A machine stands on steel portals that bridge a crawler track, and three of these parts stiffen the outside of each portal leg, a plate 360 mm wide and 19 mm thick. From the corner where the leg's outer face meets the shelf it stands on, the leg rises 506 mm to the underside of the roof plate, the shelf reaches 115 mm outward and the roof plate 98 mm. When the machine turns on the spot a leg takes 17 kN sideways at the roof, besides up to 118 kN downward; all neighbours are weldable structural steel, the work is outdoors, and 1,800 are needed a year.

The sideways load decides. It bends the leg with 17 kN × 0.506 m = 8.6 kN m at the shelf. The bare leg has 360 × 19² / 6 = 21,700 mm³ and would see about 395 MPa, beyond the yield of S355. With three ribs of 12.7 mm behind it, leg and ribs work as one section of about 158,000 mm³, and the outer edge sees 54 MPa.

The rib is laser cut from S355 plate and welded to leg, shelf and roof. Its foot is 109 mm wide and ends 6 mm inside the shelf's edge, which leaves a ledge for the weld. Its top ends flush with the roof plate at 98 mm. Between them the edge swells to 126 mm, about 310 mm above the shelf, and is rounded there with a radius of 200 mm.

The model, in FreeCAD:

```python
"""Portal rib."""

import FreeCAD as App
import Part
from FreeCAD import Vector

THIN = 12.7
MEDIUM = 15.88
THICK = 19.05
BEAM_TOP = 622
PORTAL_WIDTH = 930
PORTAL_TOP = 1125
LEG_X = 348
RIB_KNEE = (494, 925)
RIB_FOOT_X = 476
CEILING = BEAM_TOP - THICK
ROOF, SHELF_TOP = PORTAL_TOP - MEDIUM, CEILING

back, height = LEG_X + THICK, ROOF - SHELF_TOP
knee = Vector(RIB_KNEE[0] - back, RIB_KNEE[1] - SHELF_TOP, 0)
corners = [
    Vector(0, 0, 0),
    Vector(RIB_FOOT_X - back, 0, 0),
    knee,
    Vector(PORTAL_WIDTH / 2 - back, height, 0),
    Vector(0, height, 0),
]
profile = Part.Face(Part.makePolygon(corners + corners[:1]))
profile.translate(Vector(0, 0, -THIN / 2))
rib = profile.extrude(Vector(0, 0, THIN))

knee_edges = [e for e in rib.Edges if e.CenterOfMass.distanceToPoint(knee) < 0.01]
rib = rib.makeFillet(200, knee_edges)

result = rib
Part.show(result)
```
